Closing the right end of a cart's instrument head as seen from behind (the operator's left, at +x), this part also supports one edge of the control panel, which weighs under 2 kg with its gauges and is pressed by hand. Measure x from the head's centreline, y toward the operator and z from its underside. The head's folded shell ends at x 231.8 and spans y −98 to 117; its lower bends have an outer radius of 2.4 mm. The panel's underside slopes at 20°, from z 73 at the front to z 151 at the rear. The panel ends at x 210, with M5 screws at x 199, 80 mm up and down the slope from its middle. A handle tube runs 3 mm above that sloping plane, centred on x 229, so nothing may stand above the plane. Workshop use, 2,000 a year.

An end plate and a ledge for the panel can be one folded blank. I use 1.21 mm DC01, laser-cut and bent once, which can be welded to the shell's end.

The plate covers the shell's edge from x 231.8 to 233. Its lower corners are rounded to 2.4 mm to follow the shell's bends.

The top is folded inward along the 20° slope. The handle covers the outer part of the head, so the panel stops at x 210 and the ledge has to reach in to it. At 45 mm wide it ends at x 188 and gives the panel 22 mm of support.

Two 6.4 mm holes at x 199 take M5 clinch nuts, because the sheet is too thin to tap. The ledge is 222.8 mm long, 3 mm short at each end, so that it clears the shell's front and rear walls.

CAD program (build123d, mm):

```python
"""Right cheek."""

import math
from build123d import *

UP = (0, 0, 1)
LEFT = (-1, 0, 0)
RIGHT = (1, 0, 0)
SIDES = (-1, 1)
CUT = Mode.SUBTRACT
SHEET = 1.21
BAR_T = 4.76
CLINCH_HOLE = {3: 4.2, 4: 5.4, 5: 6.4, 6: 8.7}
TUBE_D = 31.75
TUBE_R = TUBE_D / 2
RAIL_Z = 268
RAIL_FRONT = 312
LEAN = 10
SLOPE = 20
KNEE_Z = 1062
KNEE_Y = RAIL_FRONT - (KNEE_Z - RAIL_Z) * math.tan(math.radians(LEAN))
CAB_TOP = 984
HEAD_X, HEAD_REAR, HEAD_FRONT, HEAD_GAP, HANDLE_GAP, CHEEK_FLANGE = 233, -98, 117, BAR_T, 3, 45
HEAD_Z = CAB_TOP + HEAD_GAP


def head_top(y):
    """The head's sloping top, just under the handle."""
    return KNEE_Z + (KNEE_Y - y) * math.tan(math.radians(SLOPE)) - (TUBE_R + HANDLE_GAP) / math.cos(math.radians(SLOPE))


DESK_Y = (HEAD_REAR + HEAD_FRONT) / 2
DESK = Plane((0, DESK_Y, head_top(DESK_Y)), x_dir=LEFT, z_dir=(0, math.sin(math.radians(SLOPE)), math.cos(math.radians(SLOPE))))
DESK_L = (HEAD_FRONT - HEAD_REAR) / math.cos(math.radians(SLOPE))
DESK_SCREWS = [(s * 199, y) for s in SIDES for y in (-80, 80)]


def on(point, way=UP, across=None):
    """A place whose z points one way, and whose x points across."""
    return Plane(point, x_dir=across, z_dir=way).location


def span(size, middle=0):
    return middle - size / 2, middle + size / 2


def boss(d, length, *starts, way=UP, mode=Mode.ADD):
    with Locations(*(on(start, way) for start in starts or [(0, 0, 0)])):
        Cylinder(d / 2, length, align=(Align.CENTER, Align.CENTER, Align.MIN), mode=mode)


def drill(d, depth, *starts, way=UP):
    boss(d, depth, *starts, way=way, mode=CUT)


def outline(points, plane):
    """A closed sketch through corners (u, v) or (u, v, radius)."""
    with BuildSketch(plane) as section:
        Polygon(*(point[:2] for point in points), align=None)
        for u, v, radius in (point for point in points if len(point) == 3):
            fillet(section.vertices().sort_by_distance((u, v, 0))[0], radius)
    return section.sketch


def prism(points, plane, z0, z1, mode=Mode.ADD):
    extrude(outline(points, plane.offset(min(z0, z1))), abs(z1 - z0), dir=plane.z_dir, mode=mode)


def fold(points, t, plane, z0, z1):
    """Folded sheet. The points are the corners of one face, with the metal on their left; the inside radius is t, or a point's third number."""
    path = [Vector(*point[:2]) for point in points]
    lefts = [Vector(a.Y - b.Y, b.X - a.X).normalized() for a, b in zip(path, path[1:])]
    near, far = [], []
    for given, corner, a, b in zip(points, path, [lefts[0], *lefts], [*lefts, lefts[-1]]):
        opposite, turn = corner + (a + b) * (t / (1 + a.dot(b))), a.cross(b).Z
        inside = given[2] if len(given) == 3 else t
        near.append((corner.X, corner.Y, inside + t * (turn > 0))[: 3 if turn else 2])
        far.append((opposite.X, opposite.Y, inside + t * (turn < 0))[: 3 if turn else 2])
    prism(near + far[::-1], plane, z0, z1)


def make_left_cheek():
    bend = 2 * SHEET
    drop = HEAD_Z + bend / math.cos(math.radians(SLOPE))
    desk = Plane(DESK.origin - Vector(0, 0, HEAD_Z), DESK.x_dir, DESK.z_dir)
    with BuildPart() as cheek:
        prism([(HEAD_REAR, 0, bend), (HEAD_FRONT, 0, bend), (HEAD_FRONT, head_top(HEAD_FRONT) - drop), (HEAD_REAR, head_top(HEAD_REAR) - drop)], Plane.YZ, -HEAD_X, SHEET - HEAD_X)
        fold([(CHEEK_FLANGE - HEAD_X, 0), (-HEAD_X, 0), (-HEAD_X, -5)], SHEET, Plane(desk.origin, RIGHT, desk.y_dir), *span(DESK_L - 6))
        drill(CLINCH_HOLE[5], SHEET, *(desk.from_local_coords(point) for point in DESK_SCREWS if point[0] > 0), way=-desk.z_dir)
    return cheek.part


left = make_left_cheek()
with BuildPart() as cheek:
    add(left)
    mirror(about=Plane.YZ, mode=Mode.REPLACE)

result = cheek.part
```
